Two of these a year, one on each side of a rover's arm, push and pull the forearm from a crank lower down.

- Pin to pin: 249 mm, adjustable by a few turns for setting up.
- At each end is a bought ball-jointed rod end with an M5 thread 11 mm deep. Its shank ends 27 mm from the pin. A 2.5 mm thick lock nut sits against it.
- The crank is 85 mm long and comes within 16° of dead centre. The drive's peak is 60 N m.
- Play in the joints may leave the whole force to one rod, in push or in pull.
- Outdoors in salt dust, unpainted.

The force is highest near dead centre: 60 / (0.085 x sin 16°) = 2,560 N, and I let one rod take it all. Over 249 mm a 6 mm steel bar buckles at about 1,950 N, which is too little. An 8 mm bar reaches about 6,200 N by Euler's formula. The thinner threaded ends lower that somewhat, but a wide margin remains.

Stainless 303 needs no paint and threads well, though salt can pit it in time, so it should be rinsed after an outing. It comes as 8 mm bright bar, so only the ends are turned, down to 5 mm over 14.5 mm, and threaded M5. The thread's 14.2 mm² then carries 180 MPa in pull.

The rod is 213 mm long. That puts 9 mm of thread into each rod end, leaves 2 mm of its depth for adjustment, and has room for the lock nut.

The model, in CadQuery:

```python
"""Elbow rod."""

import cadquery as cq

LEAD_IN = 0.4
UPPER_ARM = 365
CRANK_AT = 116
ROD_D = 8
ROD_END_REACH = 27
ROD_THREAD = 9
ROD_THREAD_L = 13


def rod_length(centres, reach):
    return round(centres - 2 * (reach - ROD_THREAD), 1)


centres = UPPER_ARM - CRANK_AT
reach = ROD_END_REACH

length = rod_length(centres, reach)
threads = cq.Workplane("XY").cylinder(length, 5 / 2).edges("%CIRCLE").chamfer(LEAD_IN)  # M5 at both ends
rod = (
    cq.Workplane("XY")
    .cylinder(length - 2 * (ROD_THREAD_L + 1.5), ROD_D / 2)
    .edges("%CIRCLE")
    .chamfer(LEAD_IN)
    .union(threads)
)

result = rod
```
